Inside a gripper's sealed, dry tube (19 mm bore), a motor turns a lead screw that pushes or pulls a rod with up to 350 N. Your piece joins motor and nose and takes that force from the screw.

Stations run forward from the motor plate's shoulder:
- motor plate: M16 x 1 outside thread, 1.6 to 5; its screw heads reach 7
- lead screw: a 9 mm body from 7.5 to 19.5, then 4 mm
- two thrust bearings, 4 x 10 x 4 mm, at 19.5 to 23.5 and 26.5 to 30.5; each one's fixed washer is 1.3 mm thick and faces the other bearing
- a 7 mm M4 lock nut, 30.5 to 35.5
- nose: M16 x 1 outside thread, 33 to 37.5, shoulder at 39.5

While the nut is set, a 2.5 mm pin through the screw's cross hole at 16.7 must keep it from turning. Annual quantity 200.

Everything here shares one axis, so the carrier is a turned sleeve of 6061-T6, 39.5 mm long, left bare because it stays dry. Its 18.6 mm outside clears the tube's bore by 0.2 mm all round.

A 3 mm web stands between the two bearings, with a 5 mm hole for the screw. Pushing loads one side of it and pulling the other. Shear at the bearings' edge is 350 / (π x 10 x 3) = 4 MPa. A seat on each face, 10.04 mm across and 1.3 mm deep, centres the fixed washer and leaves the turning one free.

Both ends have M16 x 1 inside threads for motor plate and nose. At the front thread's relief the wall is thinnest, 1.1 mm, and the pull there gives about 6 MPa. A 13 mm bore, from 27.8 to 31, leaves room round the front bearing's turning washer; the lock nut stands almost wholly ahead of it, in the wider relief and thread. A 3 mm hole through both walls at 16.7 lets the pin in.

CAD program (build123d, mm):

```python
"""Gripper carrier, along Z. The motor plate's shoulder, from which the brief counts its stations, is at Z = 99.5."""

from math import copysign, sqrt
from build123d import *

GRIP_BORE = 19
GRIP_SLIP_R = GRIP_BORE / 2 - 0.2
GRIP_BEARING_X = 119
GRIP_MOTOR_X = 98
THRUST_D, THRUST_W, THRUST_SEAT_T, THRUST_WEB = 10, 4, 1.3, 3  # an F4-10M thrust ball bearing on each side of the carrier's web
TOMMY_X, TOMMY_D = GRIP_BEARING_X - 2.8, 2.5  # a pin through carrier and lead screw holds the screw while its nut is set
NOSE_AFT = GRIP_BEARING_X + 2 * THRUST_W + THRUST_WEB
RELIEF = 1.6
CARRIER_THREAD = 16
CARRIER_BORE = 13
PLATE_T = 6.5
NOSE_RELIEF = (CARRIER_THREAD - RELIEF, NOSE_AFT + 7, NOSE_AFT + 9)
CARRIER_RELIEF, PLATE_RELIEF = (CARRIER_THREAD + 0.4, NOSE_AFT + 2.5, NOSE_AFT + 0.5), (CARRIER_THREAD - RELIEF, 1.5, 3.1)


def outline(*points):
    """A closed face through (x, y) points; (x, y, radius) is reached by an arc, clockwise if the radius is positive."""
    edges = []
    for a, b in zip(points, points[1:] + points[:1]):
        p, q = Vector(*a[:2]), Vector(*b[:2])
        if len(b) == 3:
            bulge = copysign(abs(b[2]) - sqrt(b[2] ** 2 - (q - p).length ** 2 / 4), b[2])
            edges.append(Edge.make_three_point_arc(p, (p + q) / 2 + Vector(0, 0, 1).cross(q - p).normalized() * bulge, q))
        else:
            edges.append(Edge.make_line(p, q))
    return Face(Wire(edges))


def half_section(*points):
    """The (radius, z) outline of a turned piece."""
    return Plane.XZ * outline(*points)


def groove(r, sizes, beyond=None):
    """From radius r down into a groove, and up again to the same radius or another."""
    floor, start, end = sizes
    return (r, start), (floor / 2, start), (floor / 2, end), (beyond or r, end)


r, aft, web, seat = GRIP_SLIP_R, GRIP_MOTOR_X, GRIP_BEARING_X + THRUST_W, THRUST_D / 2 + 0.02
fore, thread, rims = NOSE_RELIEF[2], CARRIER_THREAD / 2, (web + THRUST_WEB + THRUST_SEAT_T, web - THRUST_SEAT_T)
with BuildPart() as carrier:
    revolve(half_section((thread, aft + PLATE_RELIEF[1]), (r, aft + PLATE_RELIEF[1]), (r, fore), (thread, fore), *groove(thread, CARRIER_RELIEF, CARRIER_BORE / 2),
                         (CARRIER_BORE / 2, rims[0]), (seat, rims[0]), *groove(seat, (5, web + THRUST_WEB, web)), (seat, rims[1]),
                         (thread - 0.5, rims[1]), (thread - 0.5, aft + PLATE_T + 2), (thread, aft + PLATE_T + 2)).rotate(Axis.Z, 90), Axis.Z)
    with Locations(Plane((0, 0, TOMMY_X), z_dir=(1, 0, 0))):
        Cylinder(TOMMY_D / 2 + 0.25, GRIP_BORE, mode=Mode.SUBTRACT)

result = carrier.part
```
